Between the drone's bottom plate and its canopy there is a gap to close against rain and spray. This part is the wall that does it, and it holds the canopy.

Datum: the plate's top face, at its centre. The wall follows the plate's edge: flanks at x = ±199, slanting from y = ±12 to (±134, ±153), and under each diagonal arm a wing 54 mm wide, out to 224 mm. The 40 mm arm tubes cross the wings' ends with their axes 27 mm up; from that height the canopy closes the rest. Only between y = ±45 does its skirt, 2.6 mm thick, hang down outside this wall, to 3 mm below the datum.

M3 screws hold the canopy from the sides, at x = ±199, y = ±9, 14 mm up. It comes off often, and pulls with about 10 N per screw. From below, 3.5 mm tapping screws come through the plate at (±60, ±143) and (±172, ±46).

Yearly need: 400.

One closed ring with this outline would need many joints if bent from sheet, so it is injection moulded in PC-ABS, with a wall 2.6 mm thick at its foot and 2.0 mm at its top.

It ends at the height of the arms' axes, 27 mm. Each tube then needs only a half-round notch, 42 mm across, open at the top. Both faces of the wall lean by 0.6 degrees so that it leaves the mould.

The canopy's screws are undone often, so they go into threaded inserts in 4 mm holes. These lie across the way the mould opens, and are drilled after moulding. Pads behind them thicken the wall to about 4.2 mm, enough for inserts 4 mm long.

The tapping screws from below are seldom touched and cut their own thread, in 3 mm holes 12 mm deep. Their bosses are 7.6 mm across, and a 1.8 mm rib ties each to the wall, so that it doesn't stand alone.

CAD program (CadQuery, mm):

```python
"""Frame rim. z = 0 is the plate's top face; ARM_Z, LOWER_Z, SKIRT_SCREW_Z and the z of FLANK_LINE are heights above the ground."""

import math
import cadquery as cq

SIDES = (1, -1)
QUARTERS = ((1, 1), (-1, 1), (-1, -1), (1, -1))
ARM_Z = 483
ARM_ANGLES = (-45, 45, 135, -135)  # degrees from +x, anticlockwise from above
TUBE_D = 40
TUBE_PASS = TUBE_D + 2
DRAFT = 1
TAPER = math.tan(math.radians(DRAFT))
SHELL_WALL = 2.6
RHOMBUS_SLOPE = 0.465
FLANK_LINE = ((202, 453), (201.5, 484), (193, 519), (155, 594), (94, 692))  # x, z
SKIRT_SCREW_Y, SKIRT_SCREW_Z = 9, 470
PLATE_T = 2
LOWER_Z = 454
FRAME_X, FRAME_Y, FRAME_RHOMBUS = 199.2, 153, 205
WING_W, WING_END = 54, 224
RIM_WALL = 2.6
UNDER_SCREWS = (60, 143)  # x, y of the screws that also hold the shells under the canopy's nose and tail
RIM_SCREWS = (172, 46)


def both_sides(half):
    """A half outline on +x, closed by its mirror image."""
    return [*half, *((-x, y) for x, y in reversed(half))]


def pegs(points, d, length, draft):
    """Round bosses or pins that stand on z = 0 and narrow toward their end."""
    cone = cq.Solid.makeCone(d / 2, d / 2 - length * math.tan(math.radians(draft)), length)
    return cq.Workplane("XY").pushPoints(points).eachpoint(lambda place: cone.moved(place))


def frame_outline(inset=0):
    """The plan of lower plate and rim: the canopy's rhombus, cut off at both ends, with a wing under each arm."""
    x, y = FRAME_X - inset, FRAME_Y - inset
    rhombus = FRAME_RHOMBUS - inset * math.hypot(1, RHOMBUS_SLOPE)
    # the wing's flanks lie on x - y = +-wing, its end on x + y = end
    wing = (WING_W / 2 - inset) * math.sqrt(2)
    end = (WING_END - inset) * math.sqrt(2)
    root = (rhombus - wing) / (1 + RHOMBUS_SLOPE)
    quarter = [
        (x, (rhombus - x) / RHOMBUS_SLOPE),
        (root + wing, root),
        ((end + wing) / 2, (end - wing) / 2),
        ((end - wing) / 2, (end + wing) / 2),
        (y - wing, y),
    ]
    points = both_sides([*((px, -py) for px, py in reversed(quarter)), *quarter])
    return cq.Sketch().polygon([*points, points[0]]).vertices().fillet(2).reset()


def in_quarters(x, y):
    return [(a * x, b * y) for a, b in QUARTERS]


def ruled_loft(bottom, top, height):
    top = top.moved(cq.Location(cq.Vector(0, 0, height)))
    return cq.Workplane("XY").placeSketch(bottom, top).loft(ruled=True)


def rim_moulding():
    height = ARM_Z - LOWER_Z - PLATE_T
    lean = 0.6 * TAPER * height
    rim = ruled_loft(frame_outline(), frame_outline(lean), height).cut(
        ruled_loft(frame_outline(RIM_WALL), frame_outline(RIM_WALL - lean), height)
    )
    tube = cq.Workplane("YZ", origin=(WING_END - 6, 0, height)).circle(TUBE_PASS / 2).extrude(8)
    for angle in ARM_ANGLES:
        rim = rim.cut(tube.rotate((0, 0, 0), (0, 0, 1), angle))

    # pads for the inserts of the canopy's screws, and bosses for the screws from below
    pads = (
        cq.Workplane("XY")
        .pushPoints([(side * (FRAME_X - 2.85), 0) for side in SIDES])
        .rect(3.2, 2 * SKIRT_SCREW_Y + 9)
        .extrude(height - 6, taper=0.6)
    )
    rim = rim.union(pads)
    for (x, y), (dx, dy), reach in ((UNDER_SCREWS, (0, 1), 8.5), (RIM_SCREWS, (1, 0), 9.8)):
        screws = in_quarters(x, y)
        ribs = (
            cq.Workplane("XY")
            .pushPoints(in_quarters(x + dx * reach / 2, y + dy * reach / 2))
            .rect(reach if dx else 1.8, reach if dy else 1.8)
            .extrude(10, taper=DRAFT)
        )
        rim = rim.union(pegs(screws, 7.6, 12, DRAFT)).union(ribs).cut(pegs(screws, 3, 12, 0.5))
    return rim


def rim_inserts():
    """The x and z of each insert's mouth on the +x side, in the rim's own frame."""
    (x0, z0), (x1, z1) = FLANK_LINE[:2]
    x = x0 + (x1 - x0) * (SKIRT_SCREW_Z - z0) / (z1 - z0)
    return x - SHELL_WALL * 1.02, SKIRT_SCREW_Z - LOWER_Z - PLATE_T


rim = rim_moulding()
insert_x, insert_z = rim_inserts()
for side in SIDES:
    rim = rim.cut(
        cq.Workplane("YZ", origin=(side * (insert_x + 1), 0, insert_z))
        .pushPoints([(SKIRT_SCREW_Y, 0), (-SKIRT_SCREW_Y, 0)])
        .circle(2)
        .extrude(-side * 7)
    )

result = rim
```
